- Carries combustion air up the inside back wall of a firebox, from a port in the floor to a cross channel above.
- Datum: top of the steel floor, inner face of the back wall, middle of the firebox.
- Floor port: 50 mm wide, 20 deep, centred 20 mm from the back wall.
- Cross channel: 40 mm deep, against the back wall. Its underside is 267 mm above the floor, flat but for the channel's long corners of 6 mm radius, with a port 60 wide and 24 deep, also centred 20 mm from the wall.
- Firebricks stand on both sides, from 46 mm off the middle. A loose floor brick starts 42 mm from the wall, with 20 mm free to shift it forward.
- The air should pick up heat on the way, and the passage must not throttle it. Both ends must be smoke-tight.
- No load except its own weight; red coals lie close by.
- Quantity: 2,000 a year.

A straight duct between two flat faces needs no more than a sawn length of box tube. I take 80 x 40 x 3 mild steel, 267 long. Standing with its wide side along the wall, it ends 40 mm each side of the middle and 40 from the wall, so it clears the side bricks by 6 and the floor brick by 2. The bore is 74 x 34. It surrounds the 60 x 24 upper port with 5 mm to spare at the narrowest, and has about 2.5 times the area of the floor port, so it doesn't throttle the flow. Both ends are cut square. The upper one touches the channel with its two narrow sides only: over the front and back walls the channel's round corners leave a gap, 0.8 mm at the bore and 6 at the outer face. The lower end sits flat on the floor, but a bare sawn edge is not smoke-tight, and once the riser is in the firebox its back lies against the wall, out of the torch's reach. So the riser must be welded all round to both channel and floor before the three go into the firebox together, with the back welds dressed flush to lie against the wall. The joints still need a leak test. The front weld stands about 3 mm out at the foot, more than the 2 mm to the floor brick, so that brick must lie 2 mm further forward. The unlined steel wall passes the fire's heat to the air. Stove paint finishes it.

The part in OpenSCAD (millimetres):

```openscad
// Riser, drawn lying down: x runs up from the top of the floor, y toward the
// back wall, which is at y = 20, and z across from the middle.

$fn = 96;

LIGHT = 3;
PLATE = 5;
FLOOR_Z = 88;
HEARTH_Z = FLOOR_Z + PLATE;
CHANNEL_W = 40;
CHANNEL_H = 80;
CHANNEL_Z = 400;
RISER_L = CHANNEL_Z - CHANNEL_H / 2 - HEARTH_Z;

module rounded_rect(w, h, r) {
    offset(r = r)
        square([w - 2 * r, h - 2 * r], center = true);
}

module outer() {
    rounded_rect(CHANNEL_W, CHANNEL_H, 2 * LIGHT);
}

module inner() {
    rounded_rect(CHANNEL_W - 2 * LIGHT, CHANNEL_H - 2 * LIGHT, LIGHT);
}

module tube() {
    rotate([90, 0, 90])
        linear_extrude(height = RISER_L)
            difference() {
                outer();
                inner();
            }
}

tube();
```
